A vacuum lifter's foam face has 143 cells, 15 wide. This plate joins them to the vacuum chamber and shuts off any cell that no load covers.

Datum: centre of the lower face, z up, mm.
1. Cells: 11 x 13 at 25 pitch, 11 along x.
2. A 6 mm plastic ball for each cell rests on a film below, its centre at z 2.66. Air rushing in must lift it shut; a cell covered late must still empty.
3. Recess in the body: 292 x 342 x 10, R6. M4 threads at (±37.5, ±112.5; ±165) and (±140; ±50, ±150), screwed from below, heads flush. Inside the screws, a 2.5 cord in the recess's floor seals on the top, along a line 269 x 319, R11.5.
4. The body's 12 mm posts bear on the top at x 0 (y -137.5, -87.5, -37.5, 137.5), x 75 (±37.5, ±87.5), x -75 (-87.5, -37.5), (25, 37.5), (-25, 112.5).
5. A cover lies only 0.7 above the top over x -130 to -53, y 0 to 155, and x -93 to -7, y -20 to 78; cells under it must breathe too.
6. Suction: 5.7 l/s. Vacuum: -75 kPa.
7. 100 a year.

Every cell needs a ball bore, a seat and a way to the chamber. One milled and drilled plate of 6061-T6, 291.6 x 341.6 x 10, gives all three.

Each bore is 6.6 wide and 6.5 deep. The 0.3 gap round the ball sets the flow that lifts it: about 2 l/min by estimate, or 4.8 l/s for all 143, within the 5.7 available. The drill's 118 degree point is the seat, with a 2.5 throat through it; the ball rises 2.3 to reach it. A vee 0.2 deep across the seat bleeds a late cell empty, so the ball drops.

Under the cover 0.7 is too little for the air, so lanes 12 wide and 6 deep run between the columns of cells. They end at y ±156, 3.5 inside the seal's line. The ridges left are 13 wide, which carries the 12 mm posts, and all the posts stand on ridges between throats.

Sixteen M4 countersinks, 9.2 wide, keep the heads flush.

The part in build123d (millimetres):

```python
"""Valve plate."""

import math
from build123d import *

CLEARANCE = {3: 3.4, 4: 4.5, 6: 6.6}
COUNTERSINK = {3: 6.9, 4: 9.2}  # for ISO 10642 heads
DRILL_POINT = 118
EDGE_BREAK = 0.5
PAD_W, PAD_L = 300, 350
CELL_PITCH = 25
CELL_COLUMNS = 11
CELL_ROWS = 13
PLATE_T, PLATE_PLAY = 10, 0.2
BALL_BORE = 6.6
BALL_BORE_DEPTH = 6.5
THROAT_D = 2.5
BLEED_DEPTH, BLEED_FROM, BLEED_TO = 0.2, 1, 1.75  # a vee of 0.04 mm2 across each seat, between these radii, empties a cell that seals late
LANE_W, LANE_DEPTH = 12, 6  # air lanes between the columns of valves
OUTER_WALL = 4
INSIDE_R = 6
RIM_SCREW_INSET, RIM_PITCH_X, RIM_PITCH_Y, RIM_SCREWS_A_SIDE = 10, 75, 100, 4
POINT_SLOPE = 1 / math.tan(math.radians(DRILL_POINT / 2))
RECESS_W, RECESS_L = PAD_W - 2 * OUTER_WALL, PAD_L - 2 * OUTER_WALL
LANE_L = (CELL_ROWS - 1) * CELL_PITCH + LANE_W
CELLS = [((i - (CELL_COLUMNS - 1) / 2) * CELL_PITCH, (j - (CELL_ROWS - 1) / 2) * CELL_PITCH) for j in range(CELL_ROWS) for i in range(CELL_COLUMNS)]
LANES_X = [(i + 1 - CELL_COLUMNS / 2) * CELL_PITCH for i in range(CELL_COLUMNS - 1)]
SEAT_APEX = BALL_BORE_DEPTH + BALL_BORE / 2 * POINT_SLOPE
BLEED = [(r, SEAT_APEX - r * POINT_SLOPE + BLEED_DEPTH) for r in (BLEED_FROM, BLEED_TO)]  # radius and depth of the vee's root
RIM_X, RIM_Y = PAD_W / 2 - RIM_SCREW_INSET, PAD_L / 2 - RIM_SCREW_INSET
ALONG_RIM = [i - (RIM_SCREWS_A_SIDE - 1) / 2 for i in range(RIM_SCREWS_A_SIDE)]
RIM_SCREWS = [(i * RIM_PITCH_X, -RIM_Y) for i in ALONG_RIM] + [(RIM_X, i * RIM_PITCH_Y) for i in ALONG_RIM]
PLATE_SCREWS = RIM_SCREWS + [(-x, -y) for x, y in RIM_SCREWS]
ON_FLOOR = (Align.CENTER, Align.CENTER, Align.MIN)


def half_section(points):
    """The half section (radius, z) of a round piece."""
    with BuildSketch(Plane.XZ) as section:
        with BuildLine():
            Polyline(*points, close=True)
        make_face()
    return section.sketch


def drilled(d, depth):
    """What a drill takes out below z = 0, with its point."""
    with BuildPart() as hole:
        revolve(half_section([(0, 0), (d / 2, 0), (d / 2, -depth), (0, -depth - d / 2 * POINT_SLOPE)]), Axis.Z)
    return hole.part


def port_at(position, outward):
    """The place of a port, with z pointing out of it."""
    return Plane(position, x_dir=(0, 1, 0) if outward[0] else (1, 0, 0), z_dir=outward).location


def plate_outline():
    with BuildSketch() as outline:
        RectangleRounded(RECESS_W - 2 * PLATE_PLAY, RECESS_L - 2 * PLATE_PLAY, INSIDE_R)
    return outline.sketch


def ball_valve():
    """What one check valve takes out above z = 0; the drill's point is the ball's seat."""
    (r0, z0), (r1, z1) = BLEED
    side = BLEED_DEPTH / math.sqrt(1 - POINT_SLOPE ** 2)
    with BuildPart() as valve:
        with Locations(port_at((0, 0, 0), (0, 0, -1))):
            add(drilled(BALL_BORE, BALL_BORE_DEPTH))
        Cylinder(THROAT_D / 2, PLATE_T, align=ON_FLOOR)
        with BuildSketch(Plane.YZ.offset(r0)):
            Polygon((0, z0), (-2 * side, z0 - 2 * BLEED_DEPTH), (2 * side, z0 - 2 * BLEED_DEPTH), align=None)
        run = Vector(r1 - r0, 0, z1 - z0)
        extrude(amount=run.length + BLEED_DEPTH, dir=run.normalized())
    return valve.part


with BuildPart() as plate:
    extrude(plate_outline(), PLATE_T)
    chamfer(plate.edges().group_by(Axis.Z)[-1], EDGE_BREAK)
    with BuildSketch(Plane.XY.offset(PLATE_T)):
        with Locations([(x, 0) for x in LANES_X]):
            SlotOverall(LANE_L, LANE_W, rotation=90)
    extrude(amount=-LANE_DEPTH, mode=Mode.SUBTRACT)
    with Locations(CELLS):
        add(ball_valve(), mode=Mode.SUBTRACT)
    with Locations([port_at((x, y, 0), (0, 0, -1)) for x, y in PLATE_SCREWS]):
        CounterSinkHole(CLEARANCE[4] / 2, COUNTERSINK[4] / 2, PLATE_T, 90)

result = plate.part
```
